A ring-shaped gap between two 151 mm robot housings has to be covered, against splashes, dust and fingers. At two of the three such gaps in each robot, one side is a port of only 150 mm, which does not turn against the cover. The gap is 14 mm wide; at its bottom lie two metal clamp halves with an outside diameter of 148 mm, split in two places and with screw heads sunk into them. The cover turns with the clamps, while the housing on one side may turn against it at 120°/s. It must come off by hand to reach the screws and go back on without tools. Oil mist is usual near the machines. 12,000 a year.

A cover that comes off without tools and holds itself should be elastic. NBR stands the oil mist and stretches over the 151 mm housing.

It is a plain flat band, 1.5 mm thick, so it fills the step from 148 to 151 mm and ends flush with the 151 mm housings. Beside a 150 mm port it stands out by 0.5 mm, which is too little to catch a sleeve. The width is 13.6 mm, which leaves 0.2 mm to each shoulder. The turning housing then does not rub on it, and the slit stays too narrow for a finger.

A moulded band would need a tool for a shape that has no details. I cut it from extruded tube instead, 3% smaller than its seat. The stretch holds it on the clamps and closes it over their splits and screw heads.

CAD program (FreeCAD, mm):

```python
"""Large seam band."""

import FreeCAD as App
import Part
from FreeCAD import Vector

BAND = 1.5
SEAM_GAP = 0.2

# LARGE
r = 75.5
seam = 14


def ring(r0, r1, z0, z1):
    height = z1 - z0
    outer = Part.makeCylinder(r1, height, Vector(0, 0, z0))
    inner = Part.makeCylinder(r0, height, Vector(0, 0, z0))
    return outer.cut(inner)


def band(r, seam):
    """As it sits between two shoulders; its maker cuts it from tube 3% smaller and stretches it on"""
    return ring(r - BAND, r, SEAM_GAP - seam, -SEAM_GAP)


result = band(r, seam)
Part.show(result)
```
